When an irrigation carriage runs home it must gather a row of hose trolleys in front of it, and on the way out it must tow the first by a 3 mm wire rope. Both jobs fall to one part on the carriage's end tube. From the axis of the 42.4 mm rail, the 30 mm square stainless tube begins 20 mm inboard and spans 17.9 to 47.9 mm above. The first trolley's rubber buffer, 20 mm in diameter, arrives directly over the rail, 41 mm above its axis. The trolley's end of the rope is about 39 mm inboard and 60 mm below. A side beam's face stands 60 mm inboard. The drive can push or pull with 150 N. Wet air; 150 a year.

Buffer and rope act in different places, one beyond the tube's end and one below it, so the part is an L-shaped flat plate welded to the tube's end-facing side.

One arm reaches 20 mm past the rail's axis and spans 26 to 56 mm above it. That leaves 5 mm round the buffer above and below, and nearly 5 mm to the rail's top. The other arm, 30 mm wide, drops beside the side beam and ends 2 mm short of it. A 6.6 mm hole in its middle takes the rope, clear of the tube.

At 4 mm thick, the buffer's push gives 150 N x 20 mm / 80 mm³ = 38 MPa where the arm leaves the tube. The rope gives less.

It is laser-cut from 304, with no fold, and its corners are rounded to 5 mm because the rope and people's hands come near them.

The part in CadQuery (millimetres):

```python
"""Push plate, drawn lying flat: from the rail's axis x runs inboard and y up; z runs from the tube's face towards the trolleys."""

import cadquery as cq

CLEAR = {4: 4.5, 5: 5.5, 6: 6.6, 8: 9, 10: 11}
PUSH_T, PUSH_ROPE_AT = 4, (43, 8)  # the plate that meets and tows the first trolley
PUSH_EDGE = [(-20, 26), (28, 26), (28, -2), (58, -2), (58, 56), (-20, 56)]

plate = (
    cq.Workplane("XY")
    .polyline(PUSH_EDGE)
    .close()
    .extrude(PUSH_T)
    .edges("|Z")
    .fillet(5)
    .faces(">Z")
    .workplane(origin=(0, 0, 0))
    .pushPoints([PUSH_ROPE_AT])
    .hole(CLEAR[6])
)

result = plate
```
